A rolling machine stand has a passage under it for a lift truck. One wall on each side keeps the forks away from the castors.

- Datum: the passage's centre line and the floor.
- The passage is 356 mm wide between the walls. Its roof is a 15 mm mild steel plate, underside at 92 mm, to which the wall is fixed for good.
- Sheet skirts close the stand's ends. Their inner faces are 744 mm apart and their lower edges 35 mm above the floor; the wall should hang no lower.
- Castor wheels swing to within 184 mm of the centre line.
- Forks may brush along the wall, but lift only on the roof.
- Indoors, with coolant mist. Hands reach the lower edge.
- 200 a year.

Only 6 mm lies between the passage, at 178 mm from the centre, and the swinging castors, at 184. A flat 3 mm sheet ends at 181 and leaves 3 mm for weld distortion. A folded lower edge would be stiffer, but has no room on the castor side and would narrow the passage on the other.

Mild steel S235 welds straight to the roof plate. The wall is 57 mm high, from the roof at 92 down to the skirts' edge at 35. At 742 mm long it has 1 mm free at each end, so the skirts go on later without trimming it.

It is laser cut as a plain rectangle and needs no holes. All its cut edges are broken by 0.3 mm, for hands and so that the coating covers them.

The model, in build123d:

```python
"""Tunnel wall, drawn lying flat.

x runs along the passage from the wall's middle, y up from its lower edge, 35 above the floor,
and z toward the castors from the face that the forks brush, 178 from the passage's centre line.
"""

from build123d import *

EDGE = 0.3
BASE = 750
SKIRT_Z = 35
SKIRT_T = 3
TUNNEL_Z = 92


def break_edges(part, t):
    """Chamfers the edges where a cut meets either face of a sheet, t thick."""
    def square_cut(edge):
        normals = [face.normal_at(edge @ 0.5) for face in part.faces() if edge in face.edges()]
        return abs(normals[0].dot(normals[-1])) < 0.01 and abs(edge.length - t) > 0.01
    chamfer(part.edges().filter_by(square_cut), EDGE)


with BuildPart() as wall:
    with BuildSketch():
        Rectangle(BASE - 2 * SKIRT_T - 2, TUNNEL_Z - SKIRT_Z, align=(Align.CENTER, Align.MIN))
    extrude(amount=SKIRT_T)
    break_edges(wall.part, SKIRT_T)

result = wall.part
```
